A servo motor's rotor, turning at 8000 rpm, is balanced by removing metal at both ends, and this ring supplies that metal at one end; 40,000 are needed a year. It sits on a ground shaft land of 17.535 mm, ±0.0055, 4 mm long, against a shoulder of 19.3 mm. Next to it, 0.1 mm away, is a ring magnet 24.5 mm across. A glass band 0.25 mm thick is wound over the magnets and on over the first 2 mm of this ring, and all of it turns inside a 26 mm bore. The rotor may run 100 K warmer than the shop, and the ring must never come loose.

The ring must not carry magnetic flux, or it would short the field at the magnet's end, and it should drill cleanly. Brass C360 does both, and is quickly turned and bored from bar.

Its outside is 24.5 mm, level with the magnet, so the band runs on without a step. At 4 mm thick it leaves 2 mm of bare rim beyond the band, and the whole end face, for removing metal.

The bore is 17.5 mm, ±0.009, which makes the press at least 0.02 mm. Brass grows more than steel: over 100 K the fit loses about 17.5 × 8.5 × 10⁻⁶ × 100 = 0.015 mm, so the loosest pair keeps about 0.005 mm. Chamfers of 0.3 mm on all edges help the ring onto its land.

The part in build123d (millimetres):

```python
"""Balance plate."""

from build123d import *

EDGE_BREAK = 0.3
BALANCE_BORE = 17.5
ROTOR_D = 25
BAND_T = 0.25
BALANCE_T = 4
MAGNET_D = ROTOR_D - 2 * BAND_T
UP = (Align.CENTER, Align.CENTER, Align.MIN)

with BuildPart() as plate:
    Cylinder(MAGNET_D / 2, BALANCE_T, align=UP)
    Hole(BALANCE_BORE / 2)
    chamfer(plate.edges().filter_by(GeomType.CIRCLE), EDGE_BREAK)

result = plate.part
```
